Design the power button on top of a robot vacuum. It passes a finger's push to a tactile switch below the deck, and must not fall out when the robot is turned over. Somebody will also step on it.

Take the top of the switch's 3.5 mm plunger as z = 0. The switch needs 1.6 N and travels 0.3 mm. Above it lies the deck, from z 0.9 to 3.4, with a 4.2 mm hole on the same axis. The front plate goes on last, from above. It has a 20.1 mm hole; its outer face is at z 7.9 on the axis, and its underside is at z 5.7 near the hole's front edge.

The button is white like the deck, and 200,000 are needed a year.

The button has to be trapped between deck and plate, since nothing else can hold it. It is a white polycarbonate moulding, gated on a flange that the plate hides.

The cap is 19.5 mm across, which leaves 0.3 mm all round, and stands 0.2 mm proud. Its flange is 21.9 mm wide and 1.4 thick, with 0.3 mm of play under the plate, so it can't come out and doesn't rattle much.

A 4 mm stem goes through the deck and rests on the plunger. It has a 1.6 mm core hole, and the cap is hollow with walls of about 1.5 mm, so no thick lump sinks in the visible face.

Below the flange are 0.6 mm to the deck. The switch uses 0.3 of them. Under a foot the flange lands after another 0.3 mm, so the board behind the switch bends by no more than that.

The part in CadQuery (millimetres):

```python
"""Power button, drawn on its own axis. Here z counts up from the floor: the plunger's top, the brief's z = 0, lies at z 72.6."""

import cadquery as cq

WALL = 2
DRAFT = 0.6
RIM_Z = 80
CHANNEL_Z = 76
DECK_R, CROWN = 164, 2
BUTTONS = {"dock": (115, 17), "power": (140, 19.5)}  # x, diameter
BUTTON_TRAVEL, BUTTON_PLAY, BUTTON_STEM_D = 0.3, 0.3, 4  # the play is left at both ends of the travel
BOARD_T = 1.6
BUTTON_BOARD_Z = 66
TACT_H = 5


def deck_z(x, y=0):
    return RIM_Z + CROWN * (1 - (x * x + y * y) / DECK_R**2)


def button(x, d):
    """It rests on its switch's plunger."""
    top, under, low = deck_z(x) + 0.2, deck_z(x + d / 2 + 1.2) - WALL - BUTTON_PLAY, CHANNEL_Z + BUTTON_TRAVEL + BUTTON_PLAY
    ceiling, plunger = top - 1.6, BUTTON_BOARD_Z + BOARD_T + TACT_H

    cap = (
        cq.Workplane("XY", origin=(0, 0, low))
        .circle(d / 2)
        .extrude(top - low, taper=DRAFT)
        .faces(">Z")
        .edges()
        .fillet(0.5)
    )
    # the flange keeps it in, and takes a foot's weight off the board
    flange = cq.Workplane("XY", origin=(0, 0, low)).circle(d / 2 + 1.2).extrude(under - low)
    hollow = cq.Workplane("XY", origin=(0, 0, low)).circle((d - 3) / 2).extrude(ceiling - low)
    stem = cq.Workplane("YX", origin=(0, 0, ceiling)).circle(BUTTON_STEM_D / 2).extrude(ceiling - plunger, taper=DRAFT)
    bore = cq.Workplane("XY", origin=(0, 0, plunger)).circle(1.6 / 2).extrude(ceiling - plunger, taper=DRAFT)
    return cap.union(flange).cut(hollow).union(stem).cut(bore)


result = button(*BUTTONS["power"])
```
